The front half of a lid for the sheet-metal tower round a lifting column. The column carries a table and cannot be lifted out, so the lid has to go on from the front. A rear half meets it at y = 50.

Origin: column axis, y toward the rear. The tower's top is 288 × 224 mm, centred at x = −4, with M4 clinch nuts at x = −103 and 95, y = −99.

The column is 170 × 112 mm and moves up and down. It has ribs 2 mm high and 8 mm wide, at x = ±38 on its long sides and y = ±26 on its short ones. A cable chain, 50 × 35 mm, moves beside it at (−114, 50).

No finger should fit between lid and column. People will rest things on it. The surface is white and wiped daily. Our tumbling machine takes pieces up to 300 mm. 100 a year.

The lid is a flat plate with an opening to the rear, so it slides round column and chain without taking anything apart. It reaches from the tower's front edge to 0.1 mm short of y = 50.

The opening follows the column's outline, ribs included, at 2.5 mm, with a notch 5 mm wide at each rib. Both are too narrow for a finger, and the gap is wide enough for a column that may stand slightly off. Round the chain the gap is 2 to 5 mm, since its links sway.

The plate is 3 mm steel. This takes the full depth of two countersinks, 9 mm across, so the M4 heads lie flush for wiping. It also keeps the narrow arms beside the column stiff.

It is laser cut. At 288 × 162 mm it fits the tumbler, which rounds the edges so that the white powder coat covers them evenly.

The part in CadQuery (millimetres):

```python
"""Tower lid. Here x = 0 is the middle of the tower's top, which lies at x = -4 from the column axis; z = 0 is the lid's underside."""

import cadquery as cq

COLUMN = (170, 112)
COLUMN_RIBS = (38, 26)  # from the middle of the long and the short side
CHAIN_AT = (-114, 50)
CHAIN = (50, 35)
COVER_GAP = 0.1
TOWER_X, TOWER, TOWER_LID_T = -4, (288, 224, 446), 3
LID_NOTCH = (5, 9)
LID_SEAM, LID_PLAY = CHAIN_AT[1], 2.5  # the lid is parted behind the column's middle, and closes round column and chain from front and rear


def quartered(quarter):
    """A doubly symmetric outline from its corners in the first quadrant."""
    half = quarter + [(-x, y) for x, y in reversed(quarter)]
    return half + [(-x, -y) for x, y in half]


def column_outline(play):
    x, y, (along, across) = COLUMN[0] / 2 + play, COLUMN[1] / 2 + play, COLUMN_RIBS
    return quartered([
        (x, across - 4 - play), (x + 2, across - 3 - play), (x + 2, across + 3 + play), (x, across + 4 + play), (x, y - 4), (x - 4, y),
        (along + 4 + play, y), (along + 3 + play, y + 2), (along - 3 - play, y + 2), (along - 4 - play, y),
    ])


def cover_screws(length, depth):
    """In the flanges of a cover's half, whose web lies at -Y."""
    return [(side * (length / 2 - 45), 13 - depth / 2) for side in (-1, 1)]


(along, across), (wide, deep) = COLUMN_RIBS, LID_NOTCH
length, depth = TOWER[:2]
t = TOWER_LID_T

opening = (
    cq.Workplane("XY", origin=(-TOWER_X, 0, 0))
    .polyline(column_outline(LID_PLAY)).close().extrude(t)
    .rarray(2 * along, 1, 2, 1).rect(wide, COLUMN[1] + 2 * deep).extrude(t)
    .rarray(1, 2 * across, 1, 2).rect(COLUMN[0] + 2 * deep, wide).extrude(t)
    .pushPoints([(CHAIN_AT[0] + 4, CHAIN_AT[1] - 1)]).rect(CHAIN[0] + 12, CHAIN[1] + 8).extrude(t)
)

result = (
    cq.Workplane("XY", origin=(-length / 2, -depth / 2, 0))
    .box(length, depth / 2 + LID_SEAM - COVER_GAP, t, centered=False)
    .faces("<Y").edges("|Z").fillet(4)
    .cut(opening)
    .faces(">Z").workplane(origin=(0, 0, t))
    .pushPoints(cover_screws(length, depth))
    .cskHole(4.5, 9, 90)
)
```
